A 2 kg radar case must lie flat against a drain's wall, so it sits on this floating piece, which slides 15 mm and rocks 5° each way. Measured from the platform below, with Y along the pipe, a pedestal 22 mm wide and 54 long ends at Z 21, and two 9.97 mm posts at Y ±16 end at Z 51 under 15 mm washers that stop the piece; a spring 14 mm across stands at the centre and should end at Z 41, where it pushes with 24 N, rising to 47 N. A flat proximity switch, from X -40 to -20 and Y -17 to 15 with its top at Z 20, must sense the piece from 8 mm away. The case rests at Z 41, has a pocket 24.6 x 56.6 mm and 30 mm deep, and is held by two M4 thumb screws at Y ±45; snags pull it with 150 N along the pipe, in sewage, and 40 mounts a year are needed.

Two close holes on two posts would jam as soon as the case tilts. So one post gets a spherical bearing, pressed into an 18.96 mm seat, and the other a slot 10.5 mm wide and 12 long. The ball takes the pull, and the slot only stops the mount from turning.

The piece is milled from 6061. A 4 mm plate, 92 x 156 mm, carries the case, and six windows lighten it. Beside the saddle it stays whole between Y ±16, as the switch's target. A 24 x 56 mm spigot, 10 mm high, fits the case's pocket and gives height for the ball and slot. At full travel the posts' washers and screw heads reach 28.8 mm into that pocket.

Below, a saddle straddles the pedestal. Its roof is at Z 36, so it meets the pedestal after 15 mm. Its cheeks stay 3.25 mm clear; rocking by 5° moves their ends by 2.3 mm.

The plate must also clear the switch. Flat, it stops 2 mm above it; leaned by 5°, it hangs 2.5 mm lower at the switch's outer edge than at the pedestal's, 29 mm further in, and a plain underside would strike the switch 0.5 mm too early. So the plate's underside has a relief 1 mm deep from X -46 to -32 and Y -20 to 18, which leaves 0.5 mm of air at that edge. The tightest spot is the relief's inner end at X -32, 21 mm out from the pedestal's edge: there the plate hangs 1.8 mm lower and clears the switch by only 0.2 mm. The inner 12 mm of the switch's target keep their height; at worst the switch answers 1 mm later, after 10 of the 15 mm.

A 14.5 mm pocket takes the spring up to Z 41. Round the posts, 14.5 mm holes leave room to rock.

CAD program (build123d, mm):

```python
"""Radar mount."""

import math
from collections import namedtuple
from build123d import *

PEDESTAL_H = 21
PEDESTAL_FLOOR = 3
HEAD_TRAVEL = 15
POST_Y = 16
POST_L = 48
SPRING_POCKET = 14.5
BALL, BALL_RING, POST_SLOT, POST_ROOM, SPIGOT = (10, 16, 9), (19, 6), (10.5, 12), 14.5, (24, 56)
MOUNT_Z, MOUNT_T, MOUNT_HALF, THUMB_Y, SADDLE = 37, 4, (46, 78), 45, (33, 58)
RADAR_Z = MOUNT_Z + MOUNT_T
X, Y, Z = Vector(1, 0, 0), Vector(0, 1, 0), Vector(0, 0, 1)
CLEARANCE = {2: 2.4, 2.5: 2.9, 3: 3.4, 4: 4.5, 5: 5.5, 6: 6.6}
CUT = Mode.SUBTRACT
Bore = namedtuple("Bore", "kind at way d depth lead pitch thread")
hole_table = []  # the holes of the piece that is being built


def at(x=0.0, y=0.0, z=0.0, way=Z, turn=0.0):
    """A place whose own Z points along way."""
    return Plane((x, y, z), x_dir=Y if abs(way.X) > 0.5 else X, z_dir=way).location * Rot(0, 0, turn)


def rect(x0, x1, y0, y1, r=0):
    return [(x0, y0, r), (x1, y0, r), (x1, y1, r), (x0, y1, r)]


def centred(w, h, r=0):
    return rect(-w / 2, w / 2, -h / 2, h / 2, r)


def rounded(points):
    """The face inside corners (u, v) or (u, v, radius)."""
    edges, ends = [], []
    for before, p, after in zip([points[-1], *points], points, [*points[1:], points[0]]):
        corner, r = Vector(*p[:2]), p[2] if len(p) > 2 else 0
        a, b = ((Vector(*q[:2]) - corner).normalized() for q in (before, after))
        half = math.radians(a.get_angle(b)) / 2
        ends.append((corner + a * (r / math.tan(half)), corner + b * (r / math.tan(half))))
        if r:
            edges.append(Edge.make_three_point_arc(ends[-1][0], corner + (a + b).normalized() * (r / math.sin(half) - r), ends[-1][1]))
    edges += [Edge.make_line(p[1], q[0]) for p, q in zip(ends, [*ends[1:], ends[0]]) if (p[1] - q[0]).length > 1e-6]
    return Face(Wire(edges))


def prism(axis, points, start, end, mode=Mode.ADD):
    """Extrudes an outline along X (y, z), Y (x, z) or Z (x, y)."""
    plane, way = {"X": (Plane.YZ.offset(start), X), "Y": (Plane.XZ.offset(-start), Y), "Z": (Plane.XY.offset(start), Z)}[axis]
    with BuildSketch(plane) as sketch:
        add(points if isinstance(points, Face) else rounded(points))
    extrude(sketch.sketch, amount=abs(end - start), dir=way if end > start else -way, mode=mode)


def turned(profile, places=(Location(),), mode=Mode.ADD):
    """Revolves a profile (r, z) about the Z of each place."""
    solid = Solid.revolve(Plane.XZ * rounded(profile), 360, Axis.Z)
    add([solid.moved(place) for place in places], mode=mode)


def hole(places, d, depth, kind="drill", lead=0.0, pitch=0.0, thread=0.0):
    """Holes that go in against the Z of each place; lead is the chamfer at the mouth."""
    r, core = d / 2, (d - pitch) / 2
    mouth = [(0, 0), (r + lead, 0), *([(r, -lead)] if lead else [])]
    foot = [(r, -thread), (core, -thread), (core, -depth)] if 0 < thread < depth else [(r, -depth)]
    turned([*mouth, *foot, (0, -depth)], places, CUT)
    hole_table.extend(Bore(kind, p.position, Plane(p).z_dir, d, depth, lead, pitch, thread or depth) for p in places)


MOUNT_TOP, SADDLE_ROOF, SPRING_ROOF = PEDESTAL_FLOOR + POST_L, PEDESTAL_H + HEAD_TRAVEL, 41
BALL_Z = MOUNT_TOP - BALL[2] / 2

with BuildPart() as mount:
    prism("Z", centred(2 * MOUNT_HALF[0], 2 * MOUNT_HALF[1], 3), MOUNT_Z, RADAR_Z)
    prism("Z", centred(*SADDLE, 1), PEDESTAL_H - 1, MOUNT_Z)
    prism("Z", centred(*SPIGOT, 5), RADAR_Z, MOUNT_TOP)  # spigot for the radar
    prism("Z", centred(SADDLE[0] - 4.5, 2 * SADDLE[1]), PEDESTAL_H - 1, SADDLE_ROOF, CUT)
    for s in (-1, 1):
        for e in (-1, 1):
            prism("Z", [(s * 38, e * 16, 3.2), (s * 38, e * 62, 3.2), (s * 20, e * 32, 3.2), (s * 20, e * 16, 3.2)], MOUNT_Z, RADAR_Z, CUT)
        prism("Z", [(-32, s * 71, 3.2), (32, s * 71, 3.2), (20, s * 55, 3.2), (-20, s * 55, 3.2)], MOUNT_Z, RADAR_Z, CUT)
    prism("Z", rect(-MOUNT_HALF[0] - 1, -32, -20, 18), MOUNT_Z, MOUNT_Z + 1, CUT)  # clears the switch when the case leans
    hole([at(0, 0, SADDLE_ROOF, -Z)], SPRING_POCKET, SPRING_ROOF - SADDLE_ROOF, "flat", 0.4)
    hole([at(0, s * POST_Y, SADDLE_ROOF, -Z) for s in (-1, 1)], POST_ROOM, BALL_Z - 2 - SADDLE_ROOF, "flat")
    hole([at(0, -POST_Y, MOUNT_TOP)], BALL_RING[0] - 0.04, (BALL[2] + BALL_RING[1]) / 2, "bore", 0.4)
    hole([at(0, -POST_Y, BALL_Z - BALL_RING[1] / 2)], BALL[1] + 0.5, 1.5, "flat")  # clears the ball
    prism("Z", rect(-POST_SLOT[0] / 2, POST_SLOT[0] / 2, POST_Y - POST_SLOT[1] / 2, POST_Y + POST_SLOT[1] / 2, POST_SLOT[0] / 2), BALL_Z - 2, MOUNT_TOP, CUT)
    hole([at(0, POST_Y, MOUNT_TOP)], 12.5, MOUNT_TOP - BALL_Z - 2, "pocket")
    hole([at(0, s * THUMB_Y, RADAR_Z) for s in (-1, 1)], CLEARANCE[4], MOUNT_T)
    hole([at(s * SADDLE[0] / 2, y, 29, s * X) for s in (-1, 1) for y in (-16, 0, 16)], 6, 2.25)

result = mount.part
```
